- Leads room air from a slot in a robot's rear wall to a cooling fan that blows downward.
- Datum: robot's axis, table at z = 0, y toward the rear.
- Fan: 30 mm square, centre x −10, y 57, top at z 41.6, holes on a 24 mm square. The two rear holes are free for fixing from below. Nuts, 5.5 mm across flats and 4 mm high, stand on the front two.
- Slot: 36 × 5.5 mm, centred at x 0, z 48.3; the wall's inner face is there at y 105. The wall is round about the robot's axis and leans outward by 7° as it rises.
- A shelf inside the rear wall starts at y 95, z 42.2 and rises to z 44.2 at the wall. Under its front edge stands a flat panel, its inner face at y 95.
- A funnel hangs above: underside z 45.7 at 40 mm from the axis, 52.2 at 50 mm, 57.5 at 69 mm.
- Air only, about 10 K over room temperature outside the duct.
- 500 a year.

The height over the fan is short, so the roof follows the funnel's underside: z 46 at y 42, 51.8 at y 53 and 56.3 at y 69. It stays at least 1 mm below it.

Fan and slot are 10 mm out of line. One side of the duct therefore flares by 27° until the mouth spans the whole slot, while the other side runs almost straight. The front corners are cut off to clear the fan's two nuts.

Behind the fan the duct has its own floor, as far as the shelf. Past that, the shelf closes it. The mouth keeps 0.4 mm from wall and shelf, so the duct can be lowered in with the fan.

It is moulded in ABS with 1.5 mm walls; a side core forms the tunnel. Two bosses over the fan's rear holes take screws from below, which hold the fan as well.

The part in OpenSCAD (millimetres):

```openscad
// Air duct.

$fn = 96;
eps = 0.01;

PILOT_D = 2.3;
DRAFT = 1;
WALL = 2.2;
RIM_Z = 69;
BOWL_R = 109.8;
BOWL_LEAN = 7;
PANEL_U = 97;
PANEL_Z = [9, 41.5];
PANEL_WALL = 2;
// the shelf over the panel, which rises outward
BROW_Z = PANEL_Z[1] - 1.5;
BROW_U = 120;
BROW_RISE = 5;
BOARD_T = 1.6;
PI_AT = [19.6, 9.3, 17.6];
PI_T = 1.4;
STANDOFF_L = 11;
FAN_AT = [-10, 57];
FAN_S = 30;
FAN_T = 10;
FAN_PITCH = 24;
BOARD_Z = PI_AT[2] + PI_T + STANDOFF_L;
DUCT_Z = BOARD_Z + BOARD_T + FAN_T;
DUCT_WALL = 1.5;
DUCT_GAP = 0.4;
DUCT_BOSS_D = 5.8;
DUCT_NOSE = 13.6;  // from the fan's axis to the corners that clear its nuts
DUCT_FLARE = 27;   // the angle at which one side widens to span the slot
DUCT_ROOF = [[40, 45], [53, 51.8], [69, 56.3], [112, 57.2]];  // y, z: it follows the funnel's underside

function bowl_r(z, inset) = BOWL_R - inset / cos(BOWL_LEAN) + (z - RIM_Z) * tan(BOWL_LEAN);

function panel_u(z, inset = 0) = PANEL_U - inset + (z - (PANEL_Z[0] + PANEL_Z[1]) / 2) * tan(DRAFT);

// from the fan's opening to the shelf over the panel
DUCT_FLOOR = [FAN_AT[1] + FAN_S / 2 - DUCT_WALL, panel_u(DUCT_Z, PANEL_WALL + DUCT_GAP)];
DUCT_SCREWS = [for (a = [-1, 1]) FAN_AT + [a, 1] * FAN_PITCH / 2];

// A cone that is d across at z0 and grows toward z1.
module peg(d, z0, z1, draft = DRAFT) {
    r0 = d / 2;
    r1 = r0 + abs(z1 - z0) * tan(draft);
    translate([0, 0, min(z0, z1)])
        cylinder(h = abs(z1 - z0), r1 = z0 < z1 ? r0 : r1, r2 = z0 < z1 ? r1 : r0);
}

// A prism along x with this section in (y, z).
module along_u(u0, u1) {
    translate([u0, 0, 0])
        rotate([90, 0, 90])
            linear_extrude(u1 - u0)
                children();
}

// A thin slice at height z over the fan.
module slice(z) {
    translate([FAN_AT[0], FAN_AT[1], DUCT_Z + z])
        linear_extrude(eps)
            children();
}

// The duct's sides and roof, inset from their outer faces, and running on through the rear wall.
// It starts below DUCT_Z, where duct_limit() trims it.
module duct_hood(inset) {
    half = FAN_S / 2 - inset;
    far = DUCT_ROOF[3][0] - FAN_AT[1];
    corner = (DUCT_NOSE - inset) * sqrt(2) - half;
    neck = FAN_PITCH / 2 + inset * tan(DUCT_FLARE / 2);
    wide = 50;
    roof = [for (i = [0:3])
        let (p = DUCT_ROOF[i], q = DUCT_ROOF[i < 3 ? i + 1 : 2])
        [p[0], p[1] - inset * norm([1, (q[1] - p[1]) / (q[0] - p[0])])]];

    intersection() {
        difference() {
            // the nose, with its two cut corners
            hull()
                for (z = [-1, 20])
                    slice(z)
                        offset(delta = -z * tan(DRAFT))
                            polygon([
                                [-corner, -half], [corner, -half],
                                [wide, wide - corner - half], [wide, far],
                                [-wide, far], [-wide, wide - corner - half]
                            ]);
            // the space beside it: right, then left
            for (side = [[0, DUCT_FLARE], [1, DRAFT]])
                hull()
                    for (z = [-1, 20])
                        slice(z)
                            offset(r = z * tan(DRAFT))
                                mirror([side[0], 0])
                                    polygon([
                                        [half, -half], [half, neck],
                                        [half + (far - neck) * tan(side[1]), far],
                                        [wide + 10, far], [wide + 10, -half]
                                    ]);
        }
        along_u(-70, 70)
            polygon(concat([[roof[0][0], DUCT_Z - 2]], roof, [[roof[3][0], DUCT_Z - 2]]));
    }
}

// The air's way, and the pilot holes in the two bosses that stand in it.
module duct_passage() {
    near = DUCT_FLOOR[0];
    far = DUCT_FLOOR[1];
    difference() {
        duct_hood(DUCT_WALL);
        along_u(-50, 50)
            polygon([
                [near, DUCT_Z - 2], [far, DUCT_Z - 2],
                [far, DUCT_Z + DUCT_WALL - 0.2], [near, DUCT_Z + DUCT_WALL + 0.1]
            ]);
        for (p = DUCT_SCREWS)
            translate(p)
                peg(DUCT_BOSS_D, DUCT_Z - 1, DUCT_Z + 20, 0.5);
    }
    for (p = DUCT_SCREWS)
        translate(p) {
            peg(PILOT_D - 0.1, DUCT_Z + 12, DUCT_Z - eps, 0.5);
            peg(PILOT_D - 0.4, DUCT_Z + 0.7, DUCT_Z - eps, 45);
        }
}

// The duct's mouth follows the inside of the rear wall and of the shelf over the panel.
module duct_limit() {
    inset = WALL + DUCT_GAP;
    shelf = BROW_Z + WALL + DUCT_GAP;
    difference() {
        translate([0, 0, DUCT_Z])
            cylinder(h = RIM_Z - DUCT_Z, r1 = bowl_r(DUCT_Z, inset), r2 = bowl_r(RIM_Z, inset), $fn = 720);
        along_u(-50, 50)
            polygon([
                [DUCT_FLOOR[1], 0], [BROW_U, 0],
                [BROW_U, shelf + BROW_RISE], [DUCT_FLOOR[1], shelf]
            ]);
    }
}

module air_duct() {
    intersection() {
        difference() {
            duct_hood(0);
            duct_passage();
        }
        duct_limit();
    }
}

air_duct();
```
